We need the soft ring that shuts an angle seat valve. It sits in the underside of a steel plug; depths are measured down from the floor of the plug's recess.

The recess is 24 mm across inside a rim 1.75 mm deep. A 14 mm boss in its middle ends at 3.96 mm, where an 18 mm washer is fixed against it. On the floor stands a bead 0.3 mm high, from 19.8 to 20.8 mm across. The seat in the valve body is a 90° cone, 21.2 mm wide at 3.2 mm depth and 20 mm at 3.8 mm.

Springs press the plug down with up to 510 N, and 16 bar from above adds 453 N. The valve must also shut against 10 bar from below, which takes off 353 N. Nothing may pass the seat, nor creep round behind the ring, in water, alcohol mixes or steam between -10 and 180 °C. The valve cycles every few minutes. Yearly need: 6,000.

Steam at 180 °C and alcohol rule out most rubbers, so the ring is PTFE with carbon in it against creep. It is turned from tube.

Its face is a 45° cone from 19.6 to 24.1 mm, which lies flat on the seat and runs out at the plug's rim. All the PTFE above the cone is therefore enclosed in steel. On the seat's projected 38.8 mm², 510 N gives 13 MPa, enough to bed the ring in; with 16 bar from above it is 963 / 38.8 = 25 MPa. Against 10 bar from below, 157 / 38.8 = 4 MPa is left, four times the pressure that it holds back.

The back must seal too. The ring is 0.1 mm tight on both diameters, 24.1 mm in the recess and 13.9 mm on the boss. Hot, it swells against the rim; cold, it shrinks onto the boss. The springs sink the bead into its flat back, right over the seat. At 4 mm thick it is nipped by 0.04 mm under the washer. A small chamfer at the back leads it into the recess.

The model, in CadQuery:

```python
"""Seat seal. Z = 0 is its foot, towards the valve's seat; its back, at Z = 4, lies on the floor of the plug's recess."""

import cadquery as cq

RECESS_D = 24
PLUG_BOSS_D = 14
SEAL_BORE, SEAL_D, SEAL_FOOT_D, SEAL_T = PLUG_BOSS_D - 0.1, RECESS_D + 0.1, 19.6, 4  # pressed in: hot it swells against the rim, cold it shrinks on the boss


def outline(points):
    """Half section of a round piece from corners (diameter, height)."""
    return cq.Workplane("XZ").polyline([(d / 2, z) for d, z in points]).close()


PLUG_RIM = SEAL_T - (SEAL_D - SEAL_FOOT_D) / 2
SEAL_FACE = [(SEAL_FOOT_D, 0), (SEAL_D, SEAL_T - PLUG_RIM)]  # the plug's rim encloses all that lies above this cone
SEAL_LEAD = [(SEAL_D, SEAL_T - 0.3), (SEAL_D - 0.6, SEAL_T)]
points = [(SEAL_BORE, 0), *SEAL_FACE, *SEAL_LEAD, (SEAL_BORE, SEAL_T)]

result = outline(points).revolve(360, (0, 0, 0), (0, 1, 0))
```
